- Retains the floating nose of a coolant plug in its cup and limits how far it floats.
- Datum: the cup's front rim, on which the cap seats. Inward is toward the cup's floor.
- Cup: M24 × 1 internal thread, 6.2 deep, then a 24.9 chamber; floor at 10.4.
- Nose: 16.5 foot, which must float at least 1 mm in every direction and then stop. Its flange, 22.6 across, 3.2 thick and edge broken 0.1, carries a 0.5 washer and needs 0.2 end play above the floor.
- That end play also sets an O-ring's squeeze.
- The socket's mouth, 23 outside and 18.9 inside, lands on the cap's front, which must stand 2.4 outward.
- A 27 mm spanner for the cup must pass over the cap.
- Thrust from the nose: 575 N at 20.7 bar.
- Outside the sealed space, but splashed with water-glycol.
- 50,000 a year, never opened in service.

The length of the spigot is the dimension that counts: 10.4 − 0.2 − 3.2 − 0.5 = 6.5 mm, held to 0.02. The rim tightens metal to metal on the cup, so the thread has no say in the end play.

The hole is 18.6, giving the foot 1.05 mm of float, a little over the 1 mm asked. At full float the flange still lies under the cap by 0.75 mm on its narrow side.

About 4 mm of full M24 × 1 thread carries the 575 N, a light load. A 22.6 relief under the rim lets the thread run out, so that the rim seats fully. Anaerobic thread locker, on the dry side of the O-ring, keeps the cap from working loose.

The rim is 2.4 thick, as the socket's stop asks, and 26.8 across, which clears the cup's spanner. Two flats, 25 apart, tighten it.

In 316 steel, it is turned from hollow bar, spigot and bore first. Then it is screwed into a threaded bush for facing the rim and milling the flats.

The model, in CadQuery:

```python
"""Cap, modelled from the underside of its rim, with outward up. CUP_TOP, FLOOR_Z and NOSE_Z are heights from the cup's far end."""

from math import radians, tan
import cadquery as cq

EDGE = 0.2  # edge break
GROOVE_EDGE = 0.1
FLOAT = 1.05  # 1 at the least, whatever the scatter
CUP_TOP = 24.8
FLOOR_Z = 14.4
FOOT_D = 16.5
FLANGE_T = 3.2
FLANGE_GAP = 0.2  # end play, 0.11 to 0.29 at the tolerances of cup, cap, flange and washer
NOSE_Z = FLOOR_Z + FLANGE_GAP
WASHER_T = 0.5
CAP_D, CAP_AF, CAP_T = 26.8, 25, 2.4
CAP_BORE = FOOT_D + 2 * FLOAT
CAP_THREAD = 24
CAP_NECK_D = 22.6
CAP_NECK_W = 1.8
SPIGOT_L = CUP_TOP - (NOSE_Z + FLANGE_T + WASHER_T)  # sets the float seal's squeeze


def taper(d1, d2, angle):
    """Length of a cone between two diameters."""
    return abs(d1 - d2) / 2 / tan(radians(angle))


def half_section(*corners):
    """Half section of a turned piece, from (diameter, z) corners."""
    return cq.Workplane("XZ").polyline([(d / 2, z) for d, z in corners]).close()


def rims(piece, *places):
    """The circular edges at (diameter, z)."""
    return piece.edges("%CIRCLE").filter(
        lambda e: any(abs(2 * e.radius() - d) < 0.001 and abs(e.Center().z - z) < 0.001
                      for d, z in places))


flank = taper(CAP_THREAD, CAP_NECK_D, 45)
cap = half_section((CAP_BORE, -SPIGOT_L), (CAP_NECK_D, -SPIGOT_L), (CAP_THREAD, flank - SPIGOT_L),
                   (CAP_THREAD, -CAP_NECK_W), (CAP_NECK_D, -CAP_NECK_W), (CAP_NECK_D, 0),
                   (CAP_D, 0), (CAP_D, CAP_T), (CAP_BORE, CAP_T)).revolve(360, (0, 0), (0, 1))
cap = rims(cap, (CAP_D, 0), (CAP_D, CAP_T), (CAP_BORE, CAP_T)).chamfer(EDGE)
cap = rims(cap, (CAP_BORE, -SPIGOT_L)).chamfer(GROOVE_EDGE)
flats = (cq.Workplane("XY").rarray(CAP_D, 1, 2, 1)
         .rect(CAP_D - CAP_AF, CAP_D).extrude(CAP_T))  # spanner flats

result = cap.cut(flats)
```
